Where a belt conveyor turns from level to a 41° climb, a plate on its left side joins the two rails and carries the wheels that hold the belt down. Both frame sections stand on their own legs.

The datum is the corner where the rails' top faces meet. Distances run out along each arm, heights stand square to it, in mm. The plate lies against the rails' outsides.

- Rail bolts M10, 20 and 115 below: 62 out on the level arm, 18 and 110 out on the slope.
- Wheel stubs M10: 68 out and 22 above on each arm, and one on the bisector, 34.3 above the corner. The middle wheel pushes up with an estimated 270 N, 66 inboard of the plate.
- Bend roller's axle, M8: on the bisector, 45.4 below. It is not adjustable and pushes up with 420 N.
- Cover screws M5, 46 above: 68 out on the level arm, 108 on the slope.

Dry hall; 60 a year.

The wheels set the thickness. The middle one bends the plate with 270 N × 66 mm = 17.8 N m. If only a strip 50 mm wide carried that, 6 mm plate would see 17,800/(50 × 6²/6) = 59 N/mm². At 3 mm it would be four times as much, about the yield of S235.

The plate is flat, so the laser cuts the outline and nearly all holes in one go. It follows the knee, from 88 out on the level arm to 128 out on the slope. It rises 62 above the rails' tops, because wheels and cover are fixed up there; 16 mm remain above the centres of the cover's holes.

Plain 11 mm holes serve the M10 bolts, as each frame section has its own legs and no overhang hangs on this joint. The roller's hole is countersunk from outside: the screw's cone centres the axle, which has no adjustment. The finish is powder coat.

The model, in CadQuery:

```python
"""Near lower knee plate."""

import math
import cadquery as cq

SLOPE = 41
RAIL_H = 135
BELT_T = 3
BELT_N = -3  # its carrying face
ROLLER_D = 89
PLATE_T = 6
LOWER_PLATE = (-88, 128, 62, -RAIL_H, -150)  # s of both ends, n of the top, n of the bottom at both ends
PLATE_R, HEEL_R = 4, 60
LOWER_BOLTS = [(s, n) for s in (-62, 18, 110) for n in (-20, -115)]
TAB_W = 40
TAB_HOLE = 16
LOWER_TABS = (LOWER_PLATE[0] + TAB_W / 2, LOWER_PLATE[1] - TAB_W / 2)
WHEEL_D = 50
WHEEL_ARC = 160  # the three wheels of a knee stand on this radius
RETURN_N = -115  # axes of the wheels under the return run at the top of the climb; the run passes this knee at the same level
CLEAR = {4: 4.5, 5: 5.5, 6: 6.6, 8: 9, 10: 11, 12: 13.5}
SUNK_HEAD = {5: (11.2, 3), 6: (13.44, 4), 8: (17.92, 5)}  # ISO 10642: head and key
HALF_SLOPE = math.radians(SLOPE / 2)
LOWER = 1
LOWER_AXIS = (0, (RETURN_N + WHEEL_D / 2 + BELT_T + ROLLER_D / 2) / math.cos(HALF_SLOPE))


def knee_point(turn, s, n):
    """A place on either arm of a knee, in the plane of its plate; s = 0 is the mitre."""
    if s == 0:
        return (0, n / math.cos(HALF_SLOPE))
    a = turn * math.copysign(HALF_SLOPE, s)
    return (s * math.cos(a) - n * math.sin(a), s * math.sin(a) + n * math.cos(a))


def knee_wheels(turn):
    n = BELT_N + WHEEL_D / 2 if turn == LOWER else RETURN_N
    centre = (n + turn * WHEEL_ARC) / math.cos(HALF_SLOPE)
    return [(WHEEL_ARC * math.sin(a), centre - turn * WHEEL_ARC * math.cos(a)) for a in (-HALF_SLOPE, 0, HALF_SLOPE)]


def knee_plate(turn, sizes, bolts, tabs):
    """The origin is the corner of the rails' top faces, in the middle of the plate's thickness; z is the mitre."""
    before, after, top, low_before, low_after = sizes
    heel = (turn * (low_before - low_after) / (2 * math.sin(HALF_SLOPE)), (low_before + low_after) / (2 * math.cos(HALF_SLOPE)))
    ends = [knee_point(turn, s, n) for s, n in ((before, top), (before, low_before), (after, low_after), (after, top))]
    return (
        cq.Workplane("YZ")
        .polyline([*ends[:2], heel, *ends[2:], knee_point(turn, 0, top)])
        .close()
        .extrude(PLATE_T / 2, both=True)
        .edges("|X and (not <Z)")
        .fillet(PLATE_R)
        .edges("|X and <Z")  # the heel
        .fillet(HEEL_R)
        .faces(">X")
        .workplane()
        .pushPoints([knee_point(turn, s, n) for s, n in bolts] + knee_wheels(turn))
        .hole(CLEAR[10])
        .pushPoints([knee_point(turn, s, top - TAB_HOLE) for s in tabs])
        .hole(6)
    )


result = (
    knee_plate(LOWER, LOWER_PLATE, LOWER_BOLTS, LOWER_TABS)
    .faces("<X")
    .workplane()
    .pushPoints([LOWER_AXIS])
    .cskHole(CLEAR[8], SUNK_HEAD[8][0], 90)  # flush screw of the roller's axle
)
```
